At the waist of a serving robot there is an open gap: the upper body's 3 mm wall hangs 3 mm above the lower shell, because the plastic shell grows and shrinks by up to 2.6 mm with temperature. Spilt drinks that run down the upper body must not get in through this gap. The piece that guards it stands on a flat ABS bulkhead, flush with the lower shell's edge, a rounded oval of about 208 × 165 mm. The upper wall's inside there is an oval of about 210 × 165 mm. Within the ring of the waist, a column and a cable slot need the middle 60 × 90 mm. The piece carries no load but has to let the upper body be fitted from front and back. 200 a year.

A raised rim behind the gap is enough: what runs down the wall drips off outside it. The collar is a flat ring, cut by router from 10 mm ABS sheet and bonded to the bulkhead. A laser would melt and char ABS this thick, and give off poisonous fumes. The same plastic bonds well and grows at the same rate.

Its height of 10 mm less the 3 mm gap gives a 7 mm lap behind the upper wall, and a lap remains when the shell shrinks by 2.6 mm. Outside it measures about 206 × 162 mm, following the bulkhead's oval. That leaves 1.5 to 2 mm to the upper wall, so the two don't rub as the shell moves or as the body halves close round it.

The ring is 12 mm wide, which gives a broad glue face, and leaves an opening of about 182 × 138 mm for column and cables.

CAD program (build123d, mm):

```python
"""Waist collar. On the bulkhead: the torso laps it, and what runs down the torso stays outside."""

import math
from itertools import accumulate
from build123d import *

WALL = 3
WAIST_Z = 930
COLLAR_PLAY = 1.5
COLLAR_W = 12
SKIRT = [(0, 250, 250, 2), (110, 267, 267, 2), (175, 255, 254, 2), (235, 222, 220, 2), (300, 177, 174, 2.05), (370, 139, 134, 2.15), (450, 123, 116, 2.25),
         (535, 133, 119, 2.3), (620, 151, 127, 2.3), (700, 159, 128, 2.3), (780, 147, 118, 2.3), (850, 122, 98, 2.3), (910, 108, 86, 2.4), (950, 108, 86, 2.4)]
BULKHEAD_T = 10


def spline(rows):
    """The natural cubic spline through rows of numbers, as a function of 0 to 1."""
    steps = [math.dist(a[:3], b[:3]) for a, b in zip(rows, rows[1:])]
    knots, last = [0, *accumulate(steps)], len(rows) - 1
    columns = []
    for values in zip(*rows):
        gain, bend = [0] * (last + 1), [0] * (last + 1)
        for k in range(1, last):
            pivot = 2 * (steps[k - 1] + steps[k]) - steps[k - 1] * gain[k - 1]
            kink = (values[k + 1] - values[k]) / steps[k] - (values[k] - values[k - 1]) / steps[k - 1]
            gain[k], bend[k] = steps[k] / pivot, (6 * kink - steps[k - 1] * bend[k - 1]) / pivot
        for k in range(last - 1, 0, -1):
            bend[k] -= gain[k] * bend[k + 1]
        columns.append((values, bend))

    def row(t):
        k = min(max(sum(s <= t * knots[-1] for s in knots) - 1, 0), last - 1)
        b = (t * knots[-1] - knots[k]) / steps[k]
        a = 1 - b
        return [a * v[k] + b * v[k + 1] + ((a**3 - a) * m[k] + (b**3 - b) * m[k + 1]) * steps[k] ** 2 / 6 for v, m in columns]

    return row


def surface(rows, draft=0):
    """A skin through rows (z, half width, half depth, fullness[, x, slant]): its point at t along it and at an angle round it (0 is +x, 90 is -y), inset along the normal.
    With draft, its sides and top lean in from the seam."""
    row = spline([(r[0], r[1], r[4] if len(r) > 4 else 0, r[2], r[3], r[5] if len(r) > 4 else 0) for r in rows])

    def spot(t, angle):
        z, wide, x, deep, full, slant = row(t)
        c, s = math.cos(math.radians(angle)), math.sin(math.radians(angle))
        r = (abs(c) ** full + abs(s) ** full) ** (-1 / full)
        lean = math.tan(math.radians(draft)) * deep * r * s * (z - rows[0][0]) / (rows[-1][0] - rows[0][0])
        across = (wide - 1.4 * lean) * r * c
        return Vector(x + across * math.cos(math.radians(slant)), -deep * r * s, z - lean + across * math.sin(math.radians(slant)))

    def point(t, angle, inset=0):
        out = (spot(t + 1e-4, angle) - spot(t - 1e-4, angle)).cross(spot(t, angle + 0.01) - spot(t, angle - 0.01)).normalized()
        return spot(t, angle) - out * inset

    return point


def level(skin, angle, inset, value, axis="Z"):
    """How far along a skin its point at that angle reaches the value on an axis."""
    low, high = 0, 1
    for _ in range(24):
        t = (low + high) / 2
        low, high = (t, high) if getattr(skin(t, angle, inset), axis) < value else (low, t)
    return t


def contour(skin, inset, value, axis="Z"):
    """Points of a half skin where an axis has that value, from seam to seam."""
    return [skin(level(skin, angle, inset, value, axis), angle, inset) for angle in range(0, 181, 12)]


skirt_skin = surface(SKIRT)


def waist_section(inset):
    half = [(p.X, p.Y) for p in contour(skirt_skin, inset, WAIST_Z)]
    with BuildSketch() as section:
        with BuildLine():
            Spline(*half, *[(-x, -y) for x, y in half[1:-1]], periodic=True)
        make_face()
    return section.sketch


outside, inside = [waist_section(WALL + COLLAR_PLAY + width) for width in (0, COLLAR_W)]
with BuildPart() as collar:
    with BuildSketch():
        add(outside)
        add(inside, mode=Mode.SUBTRACT)
    extrude(amount=BULKHEAD_T)

result = collar.part
```
